- Job: hold the free ends of three planet pins in a robot joint's output stage.
- Datum: the plane where the plate meets the carrier's three posts; mm to the rear.
- Pins: Ø5, hardened, 13.5 from the axis, 120° apart, ending at 2.5. Each brings up to 590 N sideways at this end.
- Posts: M3 threads 17 from the axis, midway between the pins; outside Ø43.
- Hardened washers of Ø10 lie round the pins against the front.
- Through the centre turns a hub of Ø13; the plate behind it turns with its front at 2.8.
- Ring gear round it all: tip circle Ø44.2, standing still.
- Greased, closed chamber. 1,500 a year.

Without this plate each pin would be a cantilever, and its planet would tilt under load. A flat ring does the job: it is laser-cut from 7075-T6, and the pin holes, cut undersize, are then bored and reamed on the mill in one clamping, because a cut hole can lie 0.1 mm out of place and a reamer alone would follow it.

The thickness is 2.5 mm. That leaves 0.3 to the part turning behind, and a pin presses on its hole with 590/(5 x 2.5) = 47 MPa. The holes are Ø5.02, so the plate slides over three pins that are already pressed in.

The outside is Ø43, level with the posts and 0.6 mm clear of the ring gear's tips. The Ø14 centre hole leaves 0.5 round the hub. Since the next part runs so close, the three M3 screws are countersunk; their 1.45 mm deep cones leave about 1 mm of plate below.

CAD program (build123d, mm):

```python
"""Back plate."""

from build123d import *

PRESS = 0.02  # play on the diameter of a pin hole, so that the plate slides on
CLEARANCE = {2: 2.4, 3: 3.4}
COUNTERSINK = {2: 4.4, 3: 6.3}
MODULE = 0.5
SUN_TEETH = 18
PLANET_TEETH = 36
ORBIT_R = MODULE * (SUN_TEETH + PLANET_TEETH) / 2
PLANET_ANGLE = 30
POST_ANGLE = PLANET_ANGLE + 60
PIN_D = 5
PLATE_T = 2.5
CAGE_D = 43
POST_SCREW_R = 17
CARRIER_HUB_D = 13
SUN_HOLE_D = CARRIER_HUB_D + 1
LOW = (Align.CENTER, Align.CENTER, Align.MIN)


def level(z):
    return Plane.XY.offset(z)


with BuildPart() as plate:
    Cylinder(CAGE_D / 2, PLATE_T, align=LOW)
    Hole(SUN_HOLE_D / 2)
    with Locations(level(PLATE_T)):
        with PolarLocations(ORBIT_R, 3, PLANET_ANGLE):
            Hole((PIN_D + PRESS) / 2)
        with PolarLocations(POST_SCREW_R, 3, POST_ANGLE):
            CounterSinkHole(CLEARANCE[3] / 2, COUNTERSINK[3] / 2, counter_sink_angle=90)

result = plate.part
```
